The core of a ten-pole servo rotor is stacked from this sheet to a length of 33 mm, on a 32 mm shaft with a keyway 6 mm wide and 3 mm deep. Curved magnets with an inside radius of 36 mm are glued round it in two rows, each magnet spanning 33.6° of its 36° pole, and the second row must stand 3° from the first to even out cogging. It passes on 14.3 N m at peak and turns at up to 3000 r/min; high inertia is welcome. One motor takes 66 sheets, so 1.32 million are needed a year, preferably from one tool.

One die should give both magnet rows, so the stagger is built into the sheet. The poles stand 1.5° off the keyway. Turning over the second half of the stack puts them 1.5° off the other way, 3° in all.

Electrical steel of 0.5 mm is stamped with bore and rim in one stroke, which keeps them concentric. The rim is 72 mm across. Ten ribs, 1.2 mm wide and 0.8 mm high, space the magnets for gluing. The gap between magnets is 1.5 mm there, so each has 0.15 mm to spare.

The bore has 0.1 mm of play for stacking. A tab 5.9 mm wide enters the keyway and stops 0.4 mm above its floor. At peak torque the whole stack's tabs carry about 970 N, some 15 MPa on their sides. There are no lightening holes, because mass near the rim adds the inertia that is wanted.

The model, in build123d:

```python
"""Rotor lamination. The poles stand half the stagger off the key, so that the second half of the stack, turned over, gives the rest."""

from build123d import *

SHEET = 0.5
POLES = 10
ROTOR_D = 80
MAGNET_T = 4
STAGGER = 3
POLE_RIB = 1.2
CORE_D = ROTOR_D - 2 * MAGNET_T
CORE_SEAT_D, CORE_PLAY, CORE_KEYWAY = 32, 0.1, (6, 3)


def keyed_bore():
    """The bore of the rotor's sheets, with the tab that lies in the shaft's keyway."""
    with BuildSketch() as bore:
        Circle((CORE_SEAT_D + CORE_PLAY) / 2)
        with Locations((CORE_SEAT_D / 2, 0)):
            RectangleRounded(2 * (CORE_KEYWAY[1] - 0.4), CORE_KEYWAY[0] - CORE_PLAY, 0.5, mode=Mode.SUBTRACT)
    return bore.sketch


bore = keyed_bore()
with BuildPart() as lamination:
    with BuildSketch():
        Circle(CORE_D / 2)
        with PolarLocations(CORE_D / 2, POLES, STAGGER / 2 + 180 / POLES):
            Rectangle(1.6, POLE_RIB)
        add(bore, mode=Mode.SUBTRACT)
    extrude(amount=SHEET)

result = lamination.part
```
